- Front, floor and rear sill of a mower's electrics box; holds up to 14 kg in rain.
- Datum: mid-width (x), front face (y rearward), underside (z).
- Frame: six M8, x ±60, ±170, ±280, z 21.
- End plates: inner faces at x ±310.5.
- Lid: needs a 10 mm foam seat at z 205.7. Hinges: M5 clinch nuts, x ±183, ±213, z 190.5. Knob: M6 clinch nut, x 0, z 20, on a face at y 163.5.
- Front wall: cables, 30 mm holes, x 0, ±70, z 70. Board: 4.2 mm holes, x -175, -80, 15, z 98, 178. Receiver: M5, x 40, 100; 11 mm hole, x 70; z 163. Fuses, bus bar: M5, x -297, -193, 118, 222, z 122.
- Floor: M5, x -268, -204, y 34, 85, 134; x 232, y 26, 150. M6, x ±173, y 93; x 100, y 152.
- 1,000 yearly.

Most of the electrics mount on the front wall or the floor, so I make those from one sheet. Then all the holes are cut in one laser pass and hold their positions to each other. The material is 2 mm DC01, which folds cleanly and suits powder coating.

Three bends form the section. At the top a 15 mm ledge turns inward and gives the foam strip a flat seat. Because it turns inward, rain that gets in ahead of the lid runs down the outside of the wall. Below, the wall turns into the floor without a seam. At the rear a 38 mm sill stiffens the floor's edge and carries the knob's nut; the rest of the back stays open, so batteries and wiring are easy to reach.

The body is 621 mm wide, so the end plates lie against its cut edges and can be welded from outside. The hinge and knob holes take clinch nuts, so nobody has to hold a nut inside.

The model, in CadQuery:

```python
"""Box body. Ledge for the lid's seal, front wall, floor and rear sill. Rain that gets in ahead of the lid runs down outside the wall.

Drawn where it stands on the mower: the brief's datum lies at x 0, y 328, z 302.
"""

import cadquery as cq

SIDES = (1, -1)  # left, right
M5_HOLE = 5.5
M6_HOLE = 6.6
M8_HOLE = 9
M5_CLINCH_HOLE, M6_CLINCH_HOLE, STANDOFF_HOLE = 6.4, 8.7, 4.2
FRAME_REAR = 328
REAR_BAR_Z = 323
BOX_BOLT_XS, BOX_BOLT_Z = (-280, -170, -60, 60, 170, 280), REAR_BAR_Z
COVER_TOP = 512
BOX_T, BOX_X, BOX_BOTTOM, BOX_REAR, BOX_SILL = 2, 312.5, 302, 493, 38
LID_T = 1.5
LEDGE_W = 15
SEAL_ROOM = 2.8
HINGE_X = 198
HINGE_R = 4.5
HINGE_SCREWS = 30
HINGE_REACH = 24
HINGE_Z = COVER_TOP + HINGE_R
KNOB_Z = 322
GROMMET_XS, GROMMET_Z, GROMMET_HOLE = (-70, 0, 70), 372, 30
BATTERY_Y = 421
STRAP_BOLT_X = 173
BAY_X, BAY_YS, BAY_SCREWS = -236, (362, 413, 462), 64  # breaker, contactor and solenoid on the box's floor
REGULATOR_AT = (232, 416)
REGULATOR_SCREWS = 124
FUSE_X, MINUS_X, WALL_UNIT_Z, WALL_UNIT_SCREWS = -245, 170, 424, 104  # fuse block and minus bar on the box's front wall
BOARD_X = -80
BOARD_Z = 440
BOARD_HOLES = (95, 80)
RECEIVER_X, RECEIVER_Z, RECEIVER_SCREWS, AERIAL_HOLE = 70, 465, 60, 11
REAR_AERIAL = (100, 480)
LEDGE_Z = COVER_TOP - LID_T - SEAL_ROOM


def front_plane(y):
    """Sketches in (x, z) and extrudes toward -y."""
    return cq.Workplane("XZ", origin=(0, y, 0))


def level(z):
    return cq.Workplane("XY", origin=(0, 0, z))


def holes(plane, places, d, depth):
    """Holes from that plane along its z."""
    return plane.pushPoints(places).circle(d / 2).extrude(depth)


HINGE_SCREW_XS = [s * HINGE_X + k * HINGE_SCREWS / 2 for s in SIDES for k in SIDES]
BAY_HOLES = [*[(BAY_X + s * BAY_SCREWS / 2, y) for y in BAY_YS for s in SIDES], *[(REGULATOR_AT[0], REGULATOR_AT[1] + s * REGULATOR_SCREWS / 2) for s in SIDES]]
WALL_UNIT_HOLES = [(x + s * WALL_UNIT_SCREWS / 2, WALL_UNIT_Z) for x in (FUSE_X, MINUS_X) for s in SIDES]
BOARD_SCREWS = [(i * BOARD_HOLES[0], k * BOARD_HOLES[1] / 2) for i in (-1, 0, 1) for k in SIDES]
STRAP_BOLTS = [(s * STRAP_BOLT_X, 0) for s in SIDES]

wall, sill = front_plane(FRAME_REAR + BOX_T), BOX_REAR - LID_T

# bends, outside and inside the sheet
outer = [(FRAME_REAR, LEDGE_Z), (FRAME_REAR, BOX_BOTTOM), (sill, BOX_BOTTOM)]
inner = [(FRAME_REAR + BOX_T, LEDGE_Z - BOX_T), (FRAME_REAR + BOX_T, BOX_BOTTOM + BOX_T), (sill - BOX_T, BOX_BOTTOM + BOX_T)]

box = (
    cq.Workplane("YZ")
    .polyline([
        (FRAME_REAR + LEDGE_W, LEDGE_Z),
        *outer,
        (sill, BOX_BOTTOM + BOX_SILL),
        (sill - BOX_T, BOX_BOTTOM + BOX_SILL),
        *reversed(inner),
        (FRAME_REAR + LEDGE_W, LEDGE_Z - BOX_T),
    ])
    .close()
    .extrude(BOX_X - BOX_T, both=True)
)
for corners, radius in ((outer, 2 * BOX_T), (inner, BOX_T)):
    for y, z in corners:
        box = box.edges("|X").edges(cq.selectors.NearestToPointSelector((0, y, z))).fillet(radius)

box = (
    box
    .cut(holes(wall, [(x, BOX_BOLT_Z) for x in BOX_BOLT_XS], M8_HOLE, BOX_T))
    .cut(holes(wall, [(x, GROMMET_Z) for x in GROMMET_XS], GROMMET_HOLE, BOX_T))
    .cut(holes(wall, [(x, HINGE_Z - HINGE_REACH) for x in HINGE_SCREW_XS], M5_CLINCH_HOLE, BOX_T))
    .cut(holes(wall, [(BOARD_X + u, BOARD_Z + v) for u, v in BOARD_SCREWS], STANDOFF_HOLE, BOX_T))
    .cut(holes(wall, [(RECEIVER_X + s * RECEIVER_SCREWS / 2, RECEIVER_Z) for s in SIDES] + WALL_UNIT_HOLES, M5_HOLE, BOX_T))
    .cut(holes(wall, [(RECEIVER_X, RECEIVER_Z)], AERIAL_HOLE, BOX_T))
    .cut(holes(level(BOX_BOTTOM), BAY_HOLES, M5_HOLE, BOX_T))
    .cut(holes(level(BOX_BOTTOM), [REAR_AERIAL, *[(x, BATTERY_Y) for x, _ in STRAP_BOLTS]], M6_HOLE, BOX_T))
    .cut(holes(front_plane(sill), [(0, KNOB_Z)], M6_CLINCH_HOLE, BOX_T))
)

result = box
```
